Design the visible collar behind the temperature handle of a period-style shower valve. It hides the gap under the handle and limits how far it turns. All heights are from the front face of the fixed shroud behind it.

- Spindle: a 7.5 mm square that starts at a shoulder at 7 mm. The handle's hub, 27 mm across at the back, clamps the collar against that shoulder from the front.
- A fixed ring, 30 mm in diameter, stands up to 4.5 mm. One tooth on it, 5.9 mm wide with a rounded tip, reaches out to a radius of 19.2 mm. A 16 mm clip on the spindle ends at 5.7 mm.
- From the 38 °C setting the handle turns 90° toward hot and 225° toward cold, and stops there on the tooth.
- It must turn clear of the shroud.
- The handle may be forced with 5 N m at either stop.
- Wet hands and bathroom cleaners. 20,000 a year.

The tooth stands still, so the collar carries a track that runs round it and ends against it. The track is 6 mm wide, centred on a 16.5 mm radius and 3.4 mm deep. It runs through 315° between the centres of its ends. What is left uncut is the stop, a block about 7 mm wide at that radius. The inner corners of the track's ends are cut square, so that the tooth's straight flank bears on them.

A 30.5 mm bore clears the fixed ring and leaves room for the clip. Its floor is a 2.5 mm web, which rests on the spindle's shoulder. A 7.6 mm square hole in the web takes the drive.

The outside is 41 mm, which leaves 1 mm of wall beyond the track. It steps down to 38.5 mm toward the handle, with rounded edges. The back edge stands 1.5 mm off the shroud.

It is turned from free-cutting C360 brass, with the square broached and the track milled, then chromed.

CAD program (OpenSCAD, mm):

```openscad
/*
Crosshead skirt, the collar behind the handle. The track under it ends on the fixed ring's tooth.

Z = 0 is its back edge, 1.5 mm in front of the shroud's face, and Z points to the handle.
SPINDLE_DEPTH and SKIRT_DEPTH are from the wall. At 38 C the tooth lies on +Y; hot is counter-clockwise, seen from the front.
*/

$fn = 96;
eps = 0.01;

COLD_SWING = 225;
HOT_SWING = 90;
BODY_L = 71;
HEAD_FLOOR = 23.5;
STOP_D = 30;
TOOTH_W = 6;
TOOTH_R = 16.5;
WASHER_T = 0.5;
SQUARE_HOLE = 7.6;
SQUARE_PILOT = 7.7;
SPINDLE_DEPTH = BODY_L + HEAD_FLOOR - WASHER_T;
SPINDLE_SHOULDER = 10.5;
SKIRT_DEPTH = 99;
SKIRT_D = 41;
SKIRT_FACE_D = 38.5;
SKIRT_L = 8;
SKIRT_RIM_L = 4.5;
SKIRT_BORE = STOP_D + 0.5;
SKIRT_FLOOR = SPINDLE_DEPTH + SPINDLE_SHOULDER - SKIRT_DEPTH;
TRACK_DEPTH = 3.4;

FACE_FILLET = 1.5;
RIM_FILLET = 1;
BACK_FILLET = 0.5;

step = 360 / $fn;

// Point at a distance along the ray at angle, and across it (counter-clockwise positive)
function polar(angle, radial, across = 0) =
    [radial * cos(angle) - across * sin(angle), radial * sin(angle) + across * cos(angle)];

// Points of a counter-clockwise arc
function arc(centre, radius, start, end) =
    [for (a = [start : step : end]) centre + polar(a, radius)];

module body() {
    rotate_extrude()
        polygon(concat(
            [[0, 0]],
            arc([SKIRT_D / 2 - BACK_FILLET, BACK_FILLET], BACK_FILLET, -90, 0),
            arc([SKIRT_D / 2 - RIM_FILLET, SKIRT_RIM_L - RIM_FILLET], RIM_FILLET, 0, 90),
            [[SKIRT_FACE_D / 2, SKIRT_RIM_L]],
            arc([SKIRT_FACE_D / 2 - FACE_FILLET, SKIRT_L - FACE_FILLET], FACE_FILLET, 0, 90),
            [[0, SKIRT_L]]
        ));
}

module skirt() {
    difference() {
        body();
        translate([0, 0, -eps]) {
            cylinder(d = SKIRT_BORE, h = SKIRT_FLOOR + eps);
            cylinder(d = SQUARE_PILOT, h = SKIRT_L + 2 * eps);
            linear_extrude(SKIRT_L + 2 * eps)
                square(SQUARE_HOLE, center = true);
        }
    }
}

// The track is open to the bore, so its outline closes inside the bore
module track() {
    hot = 90 - HOT_SWING;
    cold = 90 + COLD_SWING;
    r = TOOTH_W / 2;
    translate([0, 0, -eps])
        linear_extrude(TRACK_DEPTH + eps)
            polygon(concat(
                [polar(hot, TOOTH_R - TOOTH_W, -r)],
                arc(polar(hot, TOOTH_R), r, hot - 90, hot),
                arc([0, 0], TOOTH_R + r, hot + step, cold - step),
                arc(polar(cold, TOOTH_R), r, cold, cold + 90),
                [polar(cold, TOOTH_R - TOOTH_W, r)]
            ));
}

difference() {
    skirt();
    track();
}
```
